- Half of a shell that joins a motor's encoder lead to its nine-way plug, so that a pull on the lead doesn't reach the crimped contacts.
- Datum: the split plane through the lead's axis; y runs from the shell's mouth towards the plug's tip.
- Lead: 6.8 mm rubber jacket, stripped from y = 7.7 mm on, where eight cores fan out.
- Plug: 14 mm square, starting at y = 16.5 mm. Its first 1.5 mm has side ribs, 15.8 mm across and 9.3 mm high.
- Fasteners at hand: M2 × 8 pan screws (head 4 mm) and M2 nuts (4 mm across flats, 1.6 mm thick).
- The plug's front must stay free from y = 22 mm on, for its latch and mate.
- Opened for service with a screwdriver only.
- 60,000 halves a year, two to a motor.

Two halves that are alike need one tool and can't be mixed up. Each therefore has a screw's seat on one side, at x = 6 mm, and a nut's pocket at x = −6 mm. Turned over, one half's nut faces the other's screw. The hexagonal pockets hold the nuts, so a screwdriver is enough. With seats 3.1 mm from the split, an M2 × 8 just fills its nut.

At the mouth, a channel takes the jacket. Two ribs, 1 mm wide, stand 0.4 mm into it and bite the rubber. The screws sit at y = 3.7 mm, between the ribs, so their force goes into the grip.

A slot catches the plug's side ribs, and the pull passes from jacket to shell to plug body. The half is 5.2 mm thick at the lead and slopes up to 8.7 mm over the plug, leaving room inside for the cores. It ends at y = 20 mm, clear of the latch.

I mould it in PA6, which is tough enough for a lead that gets tugged.

The model, in build123d:

```python
"""Clamp shell. One of two like halves, each with a screw head on one side and a nut on the other. Origin on this half's split face, which stands SHELL_GAP off the lead's axis."""

import math
from build123d import *

ENCODER_LEAD_D = 6.8
HOUSING_W = 14
HOUSING_FROM = 16.5
RIB_W = 15.8
RIB_L = 1.5
SHELL_W, SHELL_L, SHELL_THIN, SHELL_THICK, SHELL_SLOPE = 18.8, 20, 5.2, 8.7, (7.7, 14.3)
SHELL_SCREW_X, SHELL_SCREW_Y, SHELL_SEAT, SHELL_GAP, M2_FLATS = 6, 3.7, 3.1, 0.05, 4
GRIP_RIBS, GRIP_RIB_W, GRIP_BITE = (2, 4.8), 1, 0.4  # ribs that bite into the jacket
tan = lambda degrees: math.tan(math.radians(degrees))


def drafted(sketch, z0, z1, angle):
    """The sketch's solid from z0 to z1, narrowing on the way by angle."""
    way = Vector(0, 0, math.copysign(1, z1 - z0))
    solids = [Solid.extrude(face.moved(Pos(0, 0, z0)), (0, 0, z1 - z0)) for face in sketch.faces()]
    return Part([s.draft([f for f in s.faces() if abs(f.normal_at().Z) < 0.1], Plane((0, 0, z0), z_dir=way), angle) for s in solids])


def cone(d, z0, z1, angle, at=(0, 0)):
    """A round of diameter d at z0, narrowing toward z1 by angle."""
    plane, h = Plane((*at, z0), x_dir=(1, 0, 0), z_dir=(0, 0, z1 - z0)), abs(z1 - z0)
    return Solid.make_cone(d / 2, d / 2 - h * tan(angle), h, plane) if angle else Solid.make_cylinder(d / 2, h, plane)


def rounded(w, h, r, at=(0, 0)):
    with BuildSketch() as sketch:
        with Locations(at):
            RectangleRounded(w, h, r)
    return sketch.sketch


def shell_wedge(width, y0, y1, thin, thick, shift):
    """Thin round the lead and thick round the plug, with a slope between."""
    profile = [(-1, 0), (2 * SHELL_L, 0), (2 * SHELL_L, thick), (SHELL_SLOPE[1] + shift, thick), (SHELL_SLOPE[0] + shift, thin), (-1, thin)]
    prism = Solid.extrude(Face(Wire.make_polygon([(-SHELL_W, y, z) for y, z in profile])), (2 * SHELL_W, 0, 0))
    return prism & drafted(rounded(width, y1 - y0, 0.4, (0, (y0 + y1) / 2)), 0, SHELL_THICK + 1, 1)


def shell_hollows():
    """Room for the plug and its ribs, a notch in the end over the plug, and the channel that grips the jacket"""
    room = HOUSING_W / 2 + 0.05
    channel = Solid.make_cylinder(ENCODER_LEAD_D / 2, SHELL_SLOPE[0] + 2, Plane((0, -1, -SHELL_GAP), z_dir=(0, 1, 0)))
    for y in GRIP_RIBS:
        along = Plane((0, y, -SHELL_GAP), z_dir=(0, 1, 0))
        channel -= Solid.make_cylinder(ENCODER_LEAD_D, GRIP_RIB_W, along) - Solid.make_cylinder(ENCODER_LEAD_D / 2 - GRIP_BITE, GRIP_RIB_W, along)
    return [shell_wedge(2 * room + 0.3, SHELL_SLOPE[0], SHELL_L + 2, SHELL_THIN - 1.6, room, 0.4), channel,
            drafted(Face.make_rect(RIB_W + 0.3, RIB_L + 0.3).moved(Pos(0, HOUSING_FROM + RIB_L / 2)), 0, HOUSING_W / 3 + 0.2, 1),
            drafted(Face.make_rect(11.5, 2.4).moved(Pos(0, SHELL_L)), 0, SHELL_THICK, 1)]


head, nut = (SHELL_SCREW_X, SHELL_SCREW_Y), (-SHELL_SCREW_X, SHELL_SCREW_Y)
with BuildSketch() as nut_pocket:
    with Locations(nut):
        RegularPolygon(M2_FLATS / 2 + 0.05, 6, major_radius=False)
with BuildPart() as shell:
    add(shell_wedge(SHELL_W, 0, SHELL_L, SHELL_THIN, SHELL_THICK, 0))
    add(shell_hollows(), mode=Mode.SUBTRACT)
    add(cone(4.5, SHELL_SEAT, SHELL_THIN, -2, head), mode=Mode.SUBTRACT)
    add(drafted(nut_pocket.sketch, SHELL_SEAT, SHELL_THIN, -1), mode=Mode.SUBTRACT)
    with Locations(head, nut):
        Hole(1.1)

result = shell.part
```
